Wanted: the worm wheel that swings a prosthetic thumb, 100 a year.

The worm is steel with a single right-hand thread, module 0.6, pressure angle 20°, 7 mm pitch diameter and 8.2 mm over its tips. The thread is cut 0.03 mm thin, which gives the backlash. Its axis lies 9.5 mm from the wheel's and level with the middle of the wheel. The ratio is 20:1. The thumb swings 80° and may run 2° further each way.

The wheel sits loose on a 3.96 mm pivot. It has 4.15 mm of height between a shoulder below and the thumb's carrier above, and needs a little play there. It doesn't drive the carrier directly. Two 1.98 mm clutch pins slide through it lengthwise, at 3.55 mm from the axis on opposite sides. In mid-swing the line through them is parallel to the worm's axis.

The drive gives 0.7 N m in normal use, and the clutch lets go at 1.3. Everything runs in grease.

Twenty teeth of module 0.6 give a 12 mm pitch diameter. At 1.3 N m the teeth carry 1.3 / 0.006 = 217 N. Phosphor bronze slides well on a steel worm and wears before it does. The blank is turned, the hub and pin holes are milled, and the teeth are hobbed.

The rim is hollowed to a 2.9 mm radius about the worm's axis. The teeth then wrap the worm and touch it along lines across the 4 mm face. A straight rim would touch near its middle only.

The travel is 84°, or 4.7 teeth. I keep the rim over nine teeth, which leaves about two beyond the mesh at each end. The rest is cut back to an 8.6 mm hub, and the rim's ends flare into it, so there is metal outside the pin holes.

The width of 4 mm leaves 0.15 mm of end play. The bore is 4 mm, and the pin holes are reamed so that the pins slide without tilting.

The part in build123d (millimetres):

```python
"""Swing wheel."""

import math
from collections import namedtuple
from build123d import *

SWING_Y = -6
WHEEL_MODULE = 0.6
PRESSURE_ANGLE = 20
WHEEL_TEETH = 20
WHEEL_KEPT = 9
WHEEL_W = 4
WHEEL_D = 13.6
WORM_PITCH_D = 7
WHEEL_HUB_D = 8.6
WHEEL_PIVOT_D = 4
CLUTCH_R = 3.55
CLUTCH_PIN_D = 2
WHEEL_PITCH_R = WHEEL_MODULE * WHEEL_TEETH / 2
WORM_Y = SWING_Y + WHEEL_PITCH_R + WORM_PITCH_D / 2
WORM_LEAD = math.pi * WHEEL_MODULE
Z = Vector(0, 0, 1)
CUT, KEEP = Mode.SUBTRACT, Mode.INTERSECT


def polar(r, angle, centre=(0, 0)):
    return centre[0] + r * math.cos(math.radians(angle)), centre[1] + r * math.sin(math.radians(angle))


def heading(a, b):
    return math.degrees(math.atan2(b[1] - a[1], b[0] - a[0]))


def turned(point, angle, shift=(0, 0)):
    return polar(math.hypot(*point), heading((0, 0), point) + angle, shift)


def path(points, closed=True):
    """Lines through (u, v) or (u, v, corner radius)."""
    spots, corners = [Vector(p[0], p[1]) for p in points], []
    for k, (p, spot) in enumerate(zip(points, spots)):
        if len(p) < 3 or not p[2]:
            corners.append([spot])
            continue
        back, on = (spots[k - 1] - spot).normalized(), (spots[(k + 1) % len(spots)] - spot).normalized()
        half = math.radians(back.get_angle(on)) / 2
        corners.append(
            [
                spot + back * (p[2] / math.tan(half)), spot + (back + on).normalized() * (p[2] / math.sin(half) - p[2]),
                spot + on * (p[2] / math.tan(half))
            ]
        )
    edges = []
    for k, corner in enumerate(corners):
        if len(corner) == 3:
            edges.append(Edge.make_three_point_arc(*corner))
        following = corners[(k + 1) % len(corners)][0]
        if (closed or k < len(corners) - 1) and (following - corner[-1]).length > 1e-5:
            edges.append(Edge.make_line(corner[-1], following))
    return Wire(edges)


def sketch(plane, points):
    """A closed outline on a plane, facing the way the plane does."""
    face = Face(points if isinstance(points, Wire) else path(points))
    return plane * (face if face.normal_at().Z > 0 else -face)


def plan(z):
    return Plane.XY.offset(z)


Hole = namedtuple("Hole", "at along d depth ream tap thread sink pitch", defaults=(False, 0, 0, 0, 0))


def reamed(at, along, d, depth):
    return Hole(Vector(at), along, d, depth, ream=True)


def drill(holes):
    """Cuts these holes in the piece that is being built, each with the drill's point."""
    for h in holes:
        r = h.d / 2
        mouth = [
            (h.sink / 2, -0.2), (h.sink / 2, 0), (r, h.sink / 2 - r)
        ] if h.sink else [(h.tap / 2, -0.2), (h.tap / 2, h.thread), (r, h.thread)] if h.tap else [(r, -0.2)]
        axial = Plane(h.at, z_dir=h.along)
        revolve(
            sketch(Plane(h.at, axial.x_dir, -axial.y_dir), [(0, -0.2), *mouth, (r, h.depth), (0, h.depth + 0.6 * r)]), Axis(h.at, h.along), mode=CUT
        )


WORM_TIP_R = WORM_PITCH_D / 2 + WHEEL_MODULE
CENTRES = WORM_Y - SWING_Y
THROAT_R = WORM_PITCH_D / 2 - WHEEL_MODULE  # the hollow of the wheel's rim, about the worm's axis
CLUTCH_HOLES = [reamed((0, s * CLUTCH_R, WHEEL_W), -Z, CLUTCH_PIN_D, WHEEL_W + 1) for s in (-1, 1)]


def tooth_gap(height):
    """What the worm's thread sweeps out of the wheel at this height above its axis: a gap about +X."""
    slope, pitch_r, flanks = math.tan(math.radians(PRESSURE_ANGLE)), WORM_PITCH_D / 2, []
    far, (near, root) = THROAT_R - 0.15, (math.sqrt(r**2 - height**2) for r in (WORM_TIP_R, WORM_TIP_R + WHEEL_MODULE / 4))
    for s in (-1, 1):
        flank = []
        for k in range(6):  # a point of the thread touches when its normal passes through the pitch point
            out = near + (far - near) * k / 5
            r = math.hypot(out, height)
            along = WORM_LEAD * math.atan2(height, out) / math.tau + s * (WORM_LEAD / 4 - (r - pitch_r) * slope)
            touch = (out - pitch_r) / (WORM_LEAD * height / math.tau / r**2 + s * slope * out / r)
            flank.append(Vector(turned((CENTRES - out, touch), math.degrees((along - touch) / WHEEL_PITCH_R))))
        flanks.append([flank[0].normalized() * (CENTRES - root), *flank])
    edges = [edge for flank in flanks for edge in (Edge.make_line(*flank[:2]), Edge.make_spline(flank[1:]))]
    return sketch(plan(WHEEL_W / 2 + height), Wire([*edges, *[Edge.make_line(flanks[0][k], flanks[1][k]) for k in (0, -1)]]))


def swing_wheel_blank():
    """Turned with its throat; the rim stays on a sector about +X, and runs back into the hub."""
    hub, rim, edge = WHEEL_HUB_D / 2, WHEEL_D / 2, 180 * WHEEL_KEPT / WHEEL_TEETH
    flare = edge + math.degrees(math.acos(hub / rim))
    with BuildPart() as blank:
        with BuildSketch():
            Circle(rim)
            Polygon(polar(hub, -flare), polar(rim, -edge), (2 * rim, -2 * rim), (2 * rim, 2 * rim), polar(rim, edge), polar(hub, flare), align=None, mode=KEEP)
            Circle(hub)
            Circle(WHEEL_PIVOT_D / 2, mode=CUT)
        extrude(amount=WHEEL_W)
        with Locations((0, 0, WHEEL_W / 2)):
            Torus(CENTRES, THROAT_R, mode=CUT)
        drill(CLUTCH_HOLES)
    return blank.part


gap = Solid.make_loft([tooth_gap((WHEEL_W + 0.2) * k / 6).outer_wire() for k in range(-3, 4)])
with BuildPart() as wheel:
    add(swing_wheel_blank())
    with PolarLocations(0, WHEEL_KEPT + 3, -180 * (WHEEL_KEPT + 2) / WHEEL_TEETH, 360 * (WHEEL_KEPT + 3) / WHEEL_TEETH):  # the hob runs out in the flares
        add(gap, mode=CUT)

result = wheel.part
```
